Under a drone's flat 2 mm floor plate, which may be drilled, this part carries a camera gimbal that is changed by hand, 100 a year; gimbal and camera weigh 3.3 kg and pull with 130 N in a hard landing. Depths run down from the plate: two 6 mm frames cross at 10 mm each side of the centre, down to 6.2 mm, and the gimbal's drum has a 3 mm roof whose top comes to 11 mm, with a 64.4 mm hole and three gates 120 degrees apart, out to 39.4 mm radius, two 26 degrees wide and one 46 (at the front as the drum is offered up), and turns 40 degrees to lock. An O-ring, 87 mm outside, in the roof's top must be pressed, a sprung 5 mm pin enters from the front at 22 mm depth to a radius of 29 mm and must be pushed back as the drum is offered up, and the belly's opening is 91 mm.

Most of this is round, so I turn it from 6061-T6 bar and mill the rest. The lugs slide under load at every change of gimbal, which is a reason for anodised metal.

A 64 mm spigot centres the drum. A flange 89 mm wide passes the belly's opening and covers the whole O-ring; its face at 10.8 mm leaves the roof 0.2 mm of play. The lugs start as a full 78 mm collar, 3 mm thick, just under the roof. The mill cuts it away to leave one wide lug and two narrow ones, so the drum goes on one way only. The O-ring, 2.5 mm thick, of 50 Shore A and squeezed by a fifth, pushes the drum down with about 170 N, on top of the landing's 130 N. A narrow lug is about 10 mm wide, and a third of 300 N at its tip bends it with 100 × 7 / 15 = 47 MPa, a fifth of the 240 MPa at which 6061-T6 yields.

The spigot's end tapers to 28 mm radius, inside the pin's tip, and so drives the pin back; a 5.2 mm hole receives it after the twist. Two grooves, 7 mm wide and 6.5 mm deep, clear the frames, and four M3 threads take screws through the floor.

The part in CadQuery (millimetres):

```python
"""Adapter hub. Screwed to the floor plate, metal on metal; the cross frames pass through its grooves.

The plate's underside is at z = -77, and the front is at -x.
"""

import math
import cadquery as cq

SHEET = 2
TAP_DEPTH = 8
FLOOR_Z = -75
HUB_SCREWS = [(x, y) for x in (-24, 24) for y in (-24, 24)]
TIE_X = 10
PAD_Z = -84.8
DRUM_TOP = -88
DRUM_LID = 3
HUB_D, HUB_BODY_D, HUB_FLANGE_D, HUB_BORE, HUB_END, HUB_STRIP, STRIP_W = 64, 76, 89, (58, 53), -109, 6.5, 7
HUB_CONE = (28, -102.5)  # it pushes the lock pin back as the drum is offered up: radius at its end, and where it begins
LUGS = {60: 26, 180: 46, 300: 26}
LUG_D = 78
LUG_T = 3
LUG_R = 3
BAYONET_PLAY = 0.2
LOCK_Z = -99
LOCK_HOLE = 5.2


def polar(r, degrees):
    return r * math.cos(math.radians(degrees)), r * math.sin(math.radians(degrees))


def turned_point(x, y, degrees):
    """The point (x, y) turned about the origin."""
    return polar(math.hypot(x, y), degrees + math.degrees(math.atan2(y, x)))


SIDES = (-1, 1)
LUG_TOP, HUB_TOP, HUB_FACE = DRUM_TOP - DRUM_LID, FLOOR_Z - SHEET, DRUM_TOP + BAYONET_PLAY


def lug_gaps():
    lugs = list(LUGS.items())
    return [(a + arc_a / 2, a + (b - a) % 360 - arc_b / 2) for (a, arc_a), (b, arc_b) in zip(lugs, [*lugs[1:], lugs[0]])]


r, body, flange, (wide, narrow), (tip, cone) = HUB_D / 2, HUB_BODY_D / 2, HUB_FLANGE_D / 2, (d / 2 for d in HUB_BORE), HUB_CONE

# Each lug's flanks run into the hub through a root radius
root_x = r + LUG_R
mid_x, mid_y = root_x - LUG_R * math.sqrt(0.5), LUG_R * math.sqrt(0.5)
rim_x = math.sqrt((LUG_D / 2) ** 2 - LUG_R**2)

first = lug_gaps()[-1][1]
collar = cq.Workplane("XY", origin=(0, 0, LUG_TOP)).circle(r - 1).moveTo(*polar(r, first))
for (middle, arc), (gap_start, gap_end) in zip(LUGS.items(), lug_gaps()):
    lug_start = middle - arc / 2
    collar = (
        collar.threePointArc(turned_point(mid_x, mid_y, lug_start), turned_point(root_x, LUG_R, lug_start))
        .lineTo(*turned_point(rim_x, LUG_R, lug_start))
        .threePointArc(polar(LUG_D / 2, middle), turned_point(rim_x, -LUG_R, gap_start))
        .lineTo(*turned_point(root_x, -LUG_R, gap_start))
        .threePointArc(turned_point(mid_x, -mid_y, gap_start), polar(r, gap_start))
        .threePointArc(polar(r, (gap_start + gap_end) / 2), polar(r, gap_end))
    )
collar = collar.close().extrude(-LUG_T)

hub = (
    cq.Workplane("XZ")
    .polyline([(wide, HUB_TOP), (body, HUB_TOP), (body, PAD_Z), (flange, PAD_Z), (flange, HUB_FACE), (r, HUB_FACE), (r, cone), (tip, HUB_END), (narrow, HUB_END), (narrow, HUB_END + 2), (wide, cone)])
    .close()
    .revolve(360, (0, 0, 0), (0, 1, 0))
    .union(collar)
)

top = cq.Workplane("XY", origin=(0, 0, HUB_TOP))
strips = top.pushPoints([(side * TIE_X, 0) for side in SIDES]).rect(STRIP_W, 2 * flange).extrude(-HUB_STRIP)
screws = top.pushPoints(HUB_SCREWS).circle(3 / 2).extrude(-TAP_DEPTH)
lock = cq.Workplane("YZ", origin=(-40, 0, LOCK_Z)).circle(LOCK_HOLE / 2).extrude(20)

result = hub.cut(strips).cut(screws).cut(lock)
```
